This part carries a robot's hand: the bend joint turns it from its left side, and the tool's drive sits in its front. The datum is where the two axes cross. The bend reducer's Ø54 output ends 25 mm to the left, with eight M3 threads on Ø44, 25° and 50° to both sides of the vertical, and a Ø3 dowel at the top of that circle; two cables enter through its centre. Its Ø62 body stands still, and ends 28 mm to the left. The tool reducer's Ø56 body enters 3 mm into a front face at 45 mm, its housing held by M4 screws at (±28.5, ±28) mm; its grease port is 25.5 mm above the axis. Its motor, 40 mm square with a Ø34 rear end, reaches 37 mm behind the datum, and its sockets 26 mm to the right. Rubber pads stop the bend joint with 1 kN on planes 34.7 mm above and 42.5 mm below. Behind, all must swing within a 50 mm radius; the left cheek is at 37.5 mm. A Ø6 pin through that cheek sets the bend joint to its origin; it enters this part 36 mm ahead of the datum and 35.5 mm below. The load is 16.2 N m, 44 at peak; 800 a year.

A closed shell round a motor, with seats on three sides, suits a cored sand casting in A356, milled, tumbled and painted.

The motor's rear edge lies √(37² + 17²) = 40.7 mm from the bend axis. The cored room has a radius of 41.5 mm, and a wall of about 5 mm makes a Ø93 barrel that clears the 50 mm limit. Its sides are at ±35 mm, 2.5 mm from the cheek.

Only 5 mm lie between the reducer's output and the motor's side, so the web between them is 4 mm under the screw heads, with a Ø36 way for the cables. Round the heads, from Ø50 to Ø54, it is only 2.5 mm; the peak of 44 N m shears that ring at only 44 000 / (2π × 25² × 2.5) = 4.5 MPa. Tilting loads it far more, as the hand is held from this one side: a stop's 1 kN, 24 mm from the web, and the load's 16.2 N m square to that make √(24² + 16.2²) = 29 N m, or up to 29 000 / (π × 25²) = 14.8 N on each millimetre of the ring. Over the 7 mm out to the thick wall at Ø64 this bends it with about 6 × 14.8 × 7 / 2.5² = 99 MPa; A356 in the T6 temper yields at about 165 MPa, so it holds. The front wall is 11 mm, for the reducer's seat and the M4 threads.

The right side is open under a lid, for wiring. A cast finger inside takes a cable tie. Grease enters from a plug on top; it is countersunk, because a stop pad lands there.

The model, in build123d:

```python
"""Wrist housing."""

import math
from functools import cache
from typing import NamedTuple
from build123d import *

STOCK = 2  # machining allowance on castings
CAST_DRAFT = 1
LEAD = 0.5  # lead-in chamfer
DOWEL_GRIP = 0.02
PITCH = {2.5: 0.45, 3: 0.5, 4: 0.7, 5: 0.8, 6: 1, 8: 1.25, 10: 1.5}
CORE_DRILL = {2.5: 2.05, 3: 2.5, 4: 3.3, 5: 4.2, 6: 5, 8: 6.8, 10: 8.5}
CLEAR = {2.5: 2.9, 3: 3.4, 4: 4.5, 5: 5.5, 6: 6.6, 8: 9, 10: 11}
POINT, BREAKOUT = 0.182, 0.5  # height of a 140 degree drill point, per diameter; how far a drill passes its depth
ORIGIN_PIN = 6  # an axis is set to its origin by a pin through two reamed holes, one in each link


def top(z, x=0, y=0):
    return Plane((x, y, z), (1, 0, 0), (0, 0, 1))


def under(z, x=0, y=0):
    return Plane((x, y, z), (-1, 0, 0), (0, 0, -1))


def near(y, x=0, z=0):
    """A face that looks to the robot's left, y from the middle."""
    return Plane((x, -y, z), (1, 0, 0), (0, -1, 0))


def far(y, x=0, z=0):
    """A face that looks to the robot's right, y from the middle."""
    return Plane((x, y, z), (-1, 0, 0), (0, 1, 0))


def front(x, y=0, z=0):
    return Plane((x, y, z), (0, -1, 0), (-1, 0, 0))


def rear(x, y=0, z=0):
    return Plane((x, y, z), (0, 1, 0), (1, 0, 0))


def moved(place, face):
    return Plane(place * face.location)


def polar(diameter, angles):
    return tuple((diameter / 2 * math.cos(math.radians(a)), diameter / 2 * math.sin(math.radians(a))) for a in angles)


def circle_of(diameter, count, start=0):
    return polar(diameter, [start + 360 * k / count for k in range(count)])


def pairs(*spots):
    """Each spot and its mirror image, left and right."""
    return tuple((side * x, y) for x, y in spots for side in ((-1, 1) if x else (1,)))


CENTRE = ((0, 0),)


class Holes(NamedTuple):
    """Holes from a face: "drill", "tap" (blind), "tap through", "ream", "sink" (flat floor), "dimple" or "bore" (a seat with a lead-in)."""
    kind: str
    face: Plane
    spots: tuple
    d: float
    depth: float
    countersink: float = 0


class Flat(NamedTuple):
    """A milled face: all is taken off up to height, within a rounded rectangle, but for a spigot of diameter keep."""
    face: Plane
    width: float
    length: float
    radius: float
    height: float
    keep: float = 0


def spot_face(face, d, height):
    return Flat(face, d, d, d / 2, height)


def revolved(profile):
    """A solid about z from (radius, z) corners."""
    with BuildPart() as solid:
        with BuildSketch(Plane.XZ):
            with BuildLine():
                Polyline(*profile, close=True)
            make_face()
        revolve(axis=Axis.Z)
    return solid.part


def pilot_drill(kind, d, depth):
    """For a tapped or reamed hole: how deep tap or reamer go, and the size and depth of the drill before them."""
    if kind == "ream":
        return depth + 1, round(d - 0.2, 1) if d < 13 else round(d) - 0.25, depth + 2
    full = depth + 2 * PITCH[d] * (kind == "tap through")
    return full, CORE_DRILL[d], full + (3 if kind == "tap" else 2) * PITCH[d]


@cache
def hole_shape(kind, d, depth, countersink):
    r = d / 2
    if kind == "bore":
        return revolved([(0, 0), (r + LEAD, 0), (r, -LEAD), (r, -depth), (0, -depth)])
    if kind == "sink":
        return revolved([(0, 0), (r, 0), (r, -depth), (0, -depth)])
    if kind == "dimple":
        return revolved([(0, 0), (r, 0), (r, -depth), (0, -depth - 0.3 * d)])
    if kind == "drill":
        return revolved([(0, 0), (r, 0), (r, -depth - BREAKOUT), (0, -depth - BREAKOUT - POINT * d)])
    full, core, end = pilot_drill(kind, d, depth)
    mouth = [(countersink / 2, 0), (r, r - countersink / 2)] if countersink else [(r, 0)]
    return revolved([(0, 0), *mouth, (r, -full), (core / 2, -full), (core / 2, -end), (0, -end - POINT * core)])


def outline(width, length, radius):
    with BuildSketch() as sketch:
        if radius == 0:
            Rectangle(width, length)
        elif 2 * radius >= max(width, length):
            Circle(radius)
        elif 2 * radius >= min(width, length):
            SlotOverall(max(width, length), 2 * radius, rotation=90 * (length > width))
        else:
            RectangleRounded(width, length, radius)
    return sketch.sketch


def polygon(*corners):
    with BuildSketch() as sketch:
        with BuildLine():
            Polyline(*corners, close=True)
        make_face()
    face = sketch.face()
    return face if face.normal_at().Z > 0 else -face


def prism(face, sketch, amount, taper=0, edge=0):
    """The sketch raised from a face, with draft and a rounded end."""
    with BuildPart() as solid:
        extrude(sketch.face(), amount, dir=(0, 0, 1), taper=taper)
        if edge:
            fillet(solid.faces().sort_by(Axis.Z)[-1].edges(), edge)
    return solid.part.solid().moved(face.location)


def both_ways(face, sketch, amount, taper=CAST_DRAFT):
    """Drafted to both sides of a parting."""
    half = prism(face, sketch, amount, taper)
    return half + half.mirror(face)


def rod(face, d, length):
    return prism(face, outline(d, d, d / 2), length)


def cut(*solids):
    add(list(solids), mode=Mode.SUBTRACT)


def machine(*features):
    """Takes milled faces and holes off the piece that is being built."""
    for feature in features:
        if isinstance(feature, Flat):
            sketch = outline(feature.width, feature.length, feature.radius)
            cut(prism(feature.face, sketch - outline(feature.keep, feature.keep, feature.keep / 2) if feature.keep else sketch, feature.height))
        else:
            with Locations(feature.face), Locations(*feature.spots):
                add(hole_shape(feature.kind, feature.d, feature.depth, feature.countersink), mode=Mode.SUBTRACT)


class Motor(NamedTuple):
    """Face at z = 0, shaft up, sockets toward +x or on the rear end."""
    watts: int
    torque: float
    side: float
    pilot: float
    circle: float
    screw: float
    flange: float
    shaft: float
    shaft_length: float
    key: float
    stator: float
    brake: float
    encoder: float
    encoder_d: float
    grams: int
    end_screw: float = 0  # thread in the end of the shaft
    rear_sockets: bool = False

    @property
    def spots(self):
        return circle_of(self.circle, 4, 45)

    @property
    def sockets(self):
        """Middles of the power socket and the encoder socket."""
        if self.rear_sockets:
            return tuple((SOCKET_WIDTH - 2, side * (SOCKET_WIDTH / 2 + 2), -self.stator - self.brake - self.encoder - SOCKET / 2) for side in (1, -1))
        return (self.side / 2 + SOCKET / 2, 0, -self.stator - self.brake / 2), (self.encoder_d / 2 + SOCKET / 2, 0, -self.stator - self.brake - self.encoder / 2)

    @property
    def end_tap(self):
        return Holes("sink", top(self.shaft_length), CENTRE, self.end_screw, 2.4 * self.end_screw)


M60 = Motor(60, 0.19, 40, 30, 46, 4, 5, 8, 15, 3, 41, 22, 16, 34, 540, end_screw=3)
SOCKET = 6
SOCKET_WIDTH = 12


class Reducer(NamedTuple):
    """Flange from z = 0 up; the output faces up, the input down."""
    size: int
    ratio: int
    flange_d: float
    flange: float
    body_d: float
    back: float
    nose: float
    proud: float
    flange_screw: float
    flange_spots: tuple
    output_d: float
    output_screw: float
    output_spots: tuple
    bore: float
    grams: int
    tilt: int  # N m that its crossed roller bearing is rated for
    hub_d: float = 0
    spigot: float = 0
    hub_screw: float = 0
    hub_spots: tuple = ()
    motor: Motor = None
    tube: float = 0  # how far the output's cable tube stands out of the input hub
    nose_d: float = 0  # where it is not body_d
    sunk: float = 0  # depth of the counterbores in the flange
    port: tuple = ()  # radius and angle of the grease port: on the back, or on the flange's rim
    drain: float = 0  # thread of the oil drain: through the output on its screw circle, opposite the dowel
    slip: float = 0  # play of the dowel in the output, where it is not the usual 0.03

    @property
    def out(self):
        return self.flange + self.nose + self.proud

    @property
    def hub(self):
        return -self.back - 1

    @property
    def pitch_r(self):
        return self.size * 1.27

    @property
    def roller(self):
        return self.size / 10 - 0.4

    @property
    def output_taps(self):
        return Holes("sink", top(self.out), self.output_spots, self.output_screw, 2.2 * self.output_screw)

    @property
    def dowel(self):
        """Diameter and length of the pin that clocks the output; half of it stands out."""
        return (DOWEL, DOWEL_LENGTH) if self.size >= 25 else SMALL_DOWEL

    @property
    def dowel_spots(self):
        return ((0, math.hypot(*self.output_spots[0])),)

    def dowel_hole(self, face, depth):
        """In the piece that the output drives: the dowel is pressed into that on the bench, and slips into the output."""
        return Holes("ream", face, self.dowel_spots, self.dowel[0] - DOWEL_GRIP, depth)

    @property
    def port_tap(self):
        r, angle = self.port
        return Holes("sink", moved(Rot(0, 0, angle), rear(r, 0, self.flange / 2) if 2 * r == self.flange_d else under(-self.back, r)), CENTRE, GREASE_WAY if self.motor else NIPPLE, PORT_DEPTH)

    @property
    def drain_tap(self):
        return Holes("sink", top(self.out), tuple((x, -y) for x, y in self.dowel_spots), self.drain, self.out - self.levels[2])

    @property
    def hub_taps(self):
        return Holes("sink", under(self.hub), self.hub_spots, self.hub_screw, 2.2 * self.hub_screw)

    @property
    def motor_taps(self):
        return Holes("sink", under(-self.back), self.motor.spots, self.motor.screw, 2.2 * self.motor.screw)

    @property
    def levels(self):
        """Start and end of the toothed band, floor of the cup, middle of the rollers."""
        start, floor = -self.back + (5 if self.motor else 2.5), self.out - 2.2 * self.output_screw - 2
        return start, start + (floor - start) * 0.55, floor, (floor + self.out - self.proud - 2) / 2


J5_CIRCLE, J6_CIRCLE, J6_PORT = 70, 65, 25.5
DOWEL = 5
DOWEL_LENGTH = 12
SMALL_DOWEL = (3, 8)
NIPPLE = 4
PORT_DEPTH = 6.5
GREASE_WAY = 2.5
R5 = Reducer(20, 80, 77, 5, 62, 0, 15, 3, 3, polar(J5_CIRCLE, range(45, 360, 45)), 54, 3, polar(44, [pole + a for pole in (90, 270) for a in (-50, -25, 25, 50)]), 17, 420, 60, 34, 19, 3, circle_of(27, 4, 45), port=(28, 67.5))
R6 = Reducer(14, 50, 72, 6, 56, 26, 0, 1, 3, polar(J6_CIRCLE, [pole + a for pole in (90, 270) for a in (-48, -35, 0, 35, 48)]), 51, 2.5, circle_of(46, 6), 14, 550, 41, motor=M60, port=(J6_PORT, 90))
RIM_WALL = 6
J5_SEAT = 43
BARREL_D, WRIST_HALF, WRIST_FACE, WRIST_TOP, WRIST_LOW, WRIST_RIDGE = 92, 35, 45, 33, -42, 0.5  # the wrist; its top and underside rise to a ridge at the parting
LAND_WIDTH, LAND_TOP = 26, WRIST_TOP + WRIST_RIDGE + 1.2  # a raised land on the wrist's top carries the grease plug
J5_ORIGIN = (-36, -35.5)  # the pin hole in the wrist's side; it meets the cheek's with the hand straight down, under the forearm's left cover
SLEEVE = 23
SLEEVE_SPOTS = pairs((28.5, 28), (28.5, -28))
J5_OUT = J5_SEAT + R5.flange - R5.out
J5_WEB = 4
WRIST_LID_SPOTS = circle_of(81, 3, 180)
WRIST_WALL, J6_PILOT, MOTOR_WAY = 11, R6.back - SLEEVE + 0.1, (54, 44, 14)  # the front wall, the reducer's pilot in it, and the opening for the motor
GREASE_TOP = ((-38.5, 0),)  # a way leads from this plug to the port in the back of the J6 reducer
WRIST_FINGER = 7
WRIST_FINGER_AT = (3, -31)
WRIST_FINGER_END = 5
WRIST_CUTS = {
    "Front face": Flat(front(-WRIST_FACE), 110, 120, 0, STOCK + 0.5),
    "Reducer pilot": Holes("bore", front(-WRIST_FACE), CENTRE, R6.body_d, J6_PILOT),
    "Motor way": Flat(front(WRIST_WALL - WRIST_FACE + 0.3), *MOTOR_WAY, WRIST_WALL + 0.3),
    "Grease way": Holes("drill", front(J6_PILOT - WRIST_FACE), ((0, J6_PORT),), GREASE_WAY, 3.5),
    "Housing threads": Holes("tap", front(-WRIST_FACE), SLEEVE_SPOTS, 4, 7),
    "Left face": Flat(near(WRIST_HALF), 130, 130, 0, STOCK),
    "Reducer clearance": spot_face(near(J5_OUT + 2), R5.body_d + 2, WRIST_HALF - J5_OUT - 2),
    "Output pilot": Holes("bore", near(J5_OUT + 2), CENTRE, R5.output_d, 2),
    "Lead way": Holes("sink", near(J5_OUT), CENTRE, 36, J5_WEB + STOCK),
    "Output screw holes": Holes("drill", near(J5_OUT), R5.output_spots, CLEAR[R5.output_screw], J5_WEB),
    "Output dowel hole": R5.dowel_hole(near(J5_OUT), J5_WEB + STOCK),
    "Origin pin hole": Holes("ream", near(WRIST_HALF), (J5_ORIGIN,), ORIGIN_PIN, 7),
    "Right face": Flat(far(WRIST_HALF), 130, 130, 0, STOCK),
    "Output screw seat": spot_face(far(J5_WEB - J5_OUT), 53, STOCK),
    "Cover threads": Holes("tap", far(WRIST_HALF), WRIST_LID_SPOTS, 3, 5.5),
    "Top plug thread": Holes("tap", top(LAND_TOP), GREASE_TOP, 4, 9, countersink=9),
}


def wrist_sketch(d, face, high, low):
    with BuildSketch() as sketch:
        Circle(d / 2)
        with Locations((-face / 2, (high + low) / 2)):
            Rectangle(face, high - low)
        with Locations((-face - 10, 0)):
            Rectangle(20, d, mode=Mode.SUBTRACT)
        fillet(sketch.vertices().filter_by_position(Axis.X, 1 - face, 0), 2)
    return sketch.sketch


@cache
def wrist_outside():
    face = WRIST_FACE + STOCK + 0.5
    with BuildPart() as wrist:
        add(both_ways(near(0), wrist_sketch(BARREL_D + 1, face, WRIST_TOP + WRIST_RIDGE, WRIST_LOW - WRIST_RIDGE), WRIST_HALF + STOCK))
        add(both_ways(near(0), polygon((-face, 20), (-20, 20), (-20, LAND_TOP), (-face, LAND_TOP)), LAND_WIDTH / 2))
    return wrist.part


@cache
def wrist_room():
    floor, inner = J5_OUT - J5_WEB + 1.5, WRIST_FACE - WRIST_WALL
    with BuildPart() as room:
        add(prism(near(9 - WRIST_HALF), wrist_sketch(BARREL_D - 9, inner, WRIST_TOP - RIM_WALL, WRIST_LOW + 12), floor + WRIST_HALF - 9))
        cut(rod(far(-floor), 50, 1.5 + STOCK), prism(far(-floor, *WRIST_FINGER_AT), outline(WRIST_FINGER, WRIST_FINGER, WRIST_FINGER / 2), floor + WRIST_FINGER_END, edge=1.5))
        add([rod(far(20), 2 * inner + 4, 35), prism(front(-25), outline(*[size - 6 for size in MOTOR_WAY]), 45), rod(near(15), 26, 20), rod(near(J5_OUT + 2 + STOCK), R5.body_d - 3, 25)])
    return room.part


outside = wrist_outside()
room = wrist_room()
cuts = WRIST_CUTS

with BuildPart() as link:
    add(outside)
    cut(room)
    machine(*cuts.values())

result = link.part
```
